This part carries a stand's boom on its tilt joint. Datum: the tilt axis.

- Below: a tongue of 19 mm radius with a 34 mm rubber friction disc on each side, 16.4 mm over the discs. An M6 carriage bolt, with a 6.4 mm square neck, passes through all. It is tightened by hand from the far side over an 18 mm washer and pulls with up to 1,250 N, nearly all of which must reach the discs.
- Above: the boom, a coated 15 mm tube that slides lengthwise and is locked by an M6 bolt pressing a 12 x 12 mm shoe, with a standard thin nut. It brings a moment of up to 3.5 N m.
- With the boom upright, its 21 mm tail weight must pass the stand's 25.4 mm sleeve, which is centred on the tilt axis.

30,000 a year, and no more than four side movements in the tool.

The cheeks must bend easily, the boom must slide on its paint, and the shape is complex. Glass-filled PA6 answers all three in one moulding.

The gap between the cheeks is 16.4 mm at the discs' top edge, equal to the stack. The cheeks are about 3.7 mm thick, so the bolt's pull goes into the discs and not into bending. A square hole in one cheek keeps the bolt from turning.

The boom lies 41 mm above the pivot. Upright, its weight then passes the sleeve with about 18 mm to spare. The body is 112 mm long and carries the tube only at its ends, with a hollow channel between. With about 100 mm between the supports, 3.5 N m loads each with some 35 N.

Threads in nylon would wear, so a steel nut is pressed into a slot behind the shoe's pocket. Both open forward and the cheek gap opens downward: two of the four side movements. The 15.5 mm boom bore is drilled afterwards, in one line through both ends. Moulded solid, the front end would hold a lump about 15 mm thick beside walls of 2 to 4 mm, which would sink, form voids and cool very slowly. So the slide that cores the shoe's pocket also carries a 14.5 mm pin, slightly tapered, through the front end to the channel. It leaves the drill 0.5 to 0.7 mm a side and adds no side movement.

The part in FreeCAD (millimetres):

```python
"""Boom holder."""

import math
import FreeCAD as App
import Part
from FreeCAD import Vector

DRAFT, CORE_DRAFT, SEAT_DRAFT = 1.5, 1, 0.6
BOOM_SHOE_BACK = 12.5
SHOE_W = 12
SHOE_PLAY = 0.6
POCKET_START = 4.5
GUIDE_BORE = 15.5
TONGUE_T = 14
CHEEK_R = 19
DISC_D = 34
DISC_T = 2
DISC_SEAT = 0.8
PIVOT_HOLE = 6.5
HOLDER_W, HOLDER_H, HOLDER_REAR, HOLDER_FRONT, BOOM_RISE = 24, 25, -60, 52, 41
CLAMP_L, CLAMP_H, CLAMP_NEAR, CLAMP_FAR = 22, 29, 20, 13.5
HOLDER_WALL, CHEEK_FILLET = 3.5, 2
NUT_AF, NUT_T = 10, 3.2  # ISO 4035 M6
BOLT_SQUARE = 6.4


def cos(angle):
    return math.cos(math.radians(angle))


def tan(angle):
    return math.tan(math.radians(angle))


def pin(plane, d, length, draft=CORE_DRAFT):
    """A drafted core pin that stands on the plane."""
    core = Part.makeCone(d / 2, d / 2 - length * tan(draft), length)
    core.Placement = plane
    return core


def round_rect(width, height, radius, z):
    """A rectangle with round corners, at height z."""
    x, y = width / 2 - radius, height / 2 - radius
    arcs = [
        Part.makeCircle(radius, Vector(cx, cy, z), Vector(0, 0, 1), 90 * i, 90 * i + 90)
        for i, (cx, cy) in enumerate(((x, y), (-x, y), (-x, -y), (x, -y)))
    ]
    edges = []
    for arc, following in zip(arcs, arcs[1:] + arcs[:1]):
        edges += [arc, Part.makeLine(arc.valueAt(arc.LastParameter), following.valueAt(following.FirstParameter))]
    return Part.Wire(edges)


def pad(plane, width, height, length, radius=1, draft=CORE_DRAFT):
    """A drafted block with round corners that stands on the plane."""
    inset = length * tan(draft)
    block = Part.makeLoft([
        round_rect(width, height, radius, 0),
        round_rect(width - 2 * inset, height - 2 * inset, radius - inset, length),
    ], True, True)
    block.Placement = plane
    return block


def facing(origin, way):
    """The plane at origin that looks along an axis; its x is the piece's x, or else y."""
    x, z = Vector(0, 1, 0) if way[0] else Vector(1, 0, 0), Vector(*way)
    return App.Placement(Vector(*origin), App.Rotation(x, z.cross(x), z, "ZXY"))


def rim(shape, way):
    """The edges of the face that lies farthest along the way."""
    return max(shape.Faces, key=lambda face: face.CenterOfMass.dot(Vector(*way))).Edges


def shoe_pocket(back, top):
    """Open toward +z, beside a tube that runs along z; the screw lies on the x axis."""
    length = back + SHOE_PLAY - POCKET_START
    return pad(facing((POCKET_START + length / 2, 0, -SHOE_W / 2 - 0.2), (0, 0, 1)),
               length, SHOE_W + 0.2, top + SHOE_W / 2 + 1, 0.8, -CORE_DRAFT)


CHEEK_GAP = TONGUE_T + 2 * (DISC_T - DISC_SEAT)  # at the discs' top edge: the cheeks are free until the tilt bolt draws them in
CLAMP_X = HOLDER_FRONT - CLAMP_L / 2
BOOM_CLAMP = App.Placement(Vector(CLAMP_X, 0, BOOM_RISE),
                           App.Rotation(Vector(0, -1, 0), Vector(0, 0, -1), Vector(1, 0, 0), "ZXY"))


def boom_cylinder(length, radius):
    """Lies on the boom's axis, centred on the clamp."""
    cylinder = Part.makeCylinder(radius, length, Vector(0, 0, -length / 2))
    cylinder.Placement = BOOM_CLAMP
    return cylinder


def cheek_gap():
    """The gap runs on up into the holder, which is a channel between the clamp and its rear wall."""
    rear, front, depth = HOLDER_REAR + HOLDER_WALL, CLAMP_X - CLAMP_L / 2 + 2.5, 2 * CHEEK_R
    gap = pad(facing(((rear + front) / 2, 0, -depth), (0, 0, 1)), front - rear, CHEEK_GAP + 2 * (depth + DISC_D / 2 - 2) * tan(SEAT_DRAFT),
              depth + BOOM_RISE + HOLDER_H / 2 - HOLDER_WALL, CHEEK_FILLET + 1, SEAT_DRAFT)
    return gap.makeFillet(CHEEK_FILLET, rim(gap, (0, 0, 1)))


BOOM_NUT_X = BOOM_SHOE_BACK + SHOE_PLAY


def clamp_pocket(top):
    """For the shoe, and behind it the locking bolt's nut, which is pressed in from the front between two flats."""
    floor = NUT_AF / 2 / cos(30)
    pocket = shoe_pocket(BOOM_SHOE_BACK, top).fuse(
        pad(facing((BOOM_NUT_X + NUT_T / 2 - 1, 0, -floor), (0, 0, 1)), NUT_T + 2 - 0.1, NUT_AF - 0.15, floor + top + 1, 0.3, -SEAT_DRAFT))
    pocket.Placement = BOOM_CLAMP * pocket.Placement
    return pocket


def clamp_cores():
    """They leave even walls round the boom and the shoe.."""
    x, length, height, slot, web = CLAMP_X + 0.5, CLAMP_L - 7, CLAMP_H - 5, 2.6, 2
    core = pad(facing((x, CLAMP_FAR, BOOM_RISE), (0, -1, 0)), length, height, CLAMP_FAR - web, 1, SEAT_DRAFT)
    cores = [core.cut(boom_cylinder(CLAMP_L, GUIDE_BORE / 2 + 2.5))]
    for z in (height - slot, slot - height):
        cores.append(pad(facing((x, -CLAMP_NEAR, BOOM_RISE + z / 2), (0, 1, 0)), length, slot, CLAMP_NEAR - web, 1, SEAT_DRAFT))
    return cores


def cheek_outline(inset, z):
    r, top = CHEEK_R - inset, BOOM_RISE - inset
    arc = Part.makeCircle(r, Vector(0, 0, z), Vector(0, 0, 1), 180, 360)
    sides = Part.makePolygon([Vector(r, 0, z), Vector(r, top, z), Vector(-r, top, z), Vector(-r, 0, z)])
    return Part.Wire([arc] + sides.Edges)


def holder_moulding():
    """The pivot is the y axis, and the boom runs along x."""
    cheek = Part.makeLoft([cheek_outline(0, 0), cheek_outline(HOLDER_W / 2 * tan(DRAFT), HOLDER_W / 2)], True, True)
    cheek.Placement = facing((0, 0, 0), (0, -1, 0))
    half = pad(facing(((HOLDER_REAR + CLAMP_X) / 2, 0, BOOM_RISE), (0, -1, 0)),
               CLAMP_X - HOLDER_REAR, HOLDER_H, HOLDER_W / 2, 1.5, DRAFT).fuse(cheek).removeSplitter()
    holder = half.fuse(half.mirror(Vector(0, 0, 0), Vector(0, 1, 0))).removeSplitter()
    holder = holder.makeFillet(1, rim(holder, (0, -1, 0)) + rim(holder, (0, 1, 0)))
    for way, reach in ((-1, CLAMP_NEAR), (1, CLAMP_FAR)):
        clamp = pad(facing((CLAMP_X, 0, BOOM_RISE), (0, way, 0)), CLAMP_L, CLAMP_H, reach, 3, DRAFT)
        holder = holder.fuse(clamp.makeFillet(1.2, rim(clamp, (0, way, 0)))).removeSplitter()
    for core in (
        cheek_gap(),
        *clamp_cores(),
        pad(facing((0, -HOLDER_W / 2, 0), (0, 1, 0)), BOLT_SQUARE + 0.4, BOLT_SQUARE + 0.4, HOLDER_W / 2, 0.3),
        pin(facing((0, HOLDER_W / 2, 0), (0, -1, 0)), PIVOT_HOLE + 0.1, HOLDER_W / 2),
        clamp_pocket(HOLDER_FRONT - CLAMP_X),
        # The boom bore is cored undersize through the front end, on the pocket's slide, and drilled to size afterwards
        pin(facing((HOLDER_FRONT + 1, 0, BOOM_RISE), (-1, 0, 0)), GUIDE_BORE - 1, CLAMP_L + 1, SEAT_DRAFT),
        pin(facing((CLAMP_X, -CLAMP_NEAR, BOOM_RISE), (0, 1, 0)), PIVOT_HOLE, CLAMP_NEAR - BOOM_NUT_X),
    ):
        holder = holder.cut(core)
    return holder


result = holder_moulding().cut(boom_cylinder(4 * HOLDER_FRONT, GUIDE_BORE / 2)).removeSplitter()
Part.show(result)
```
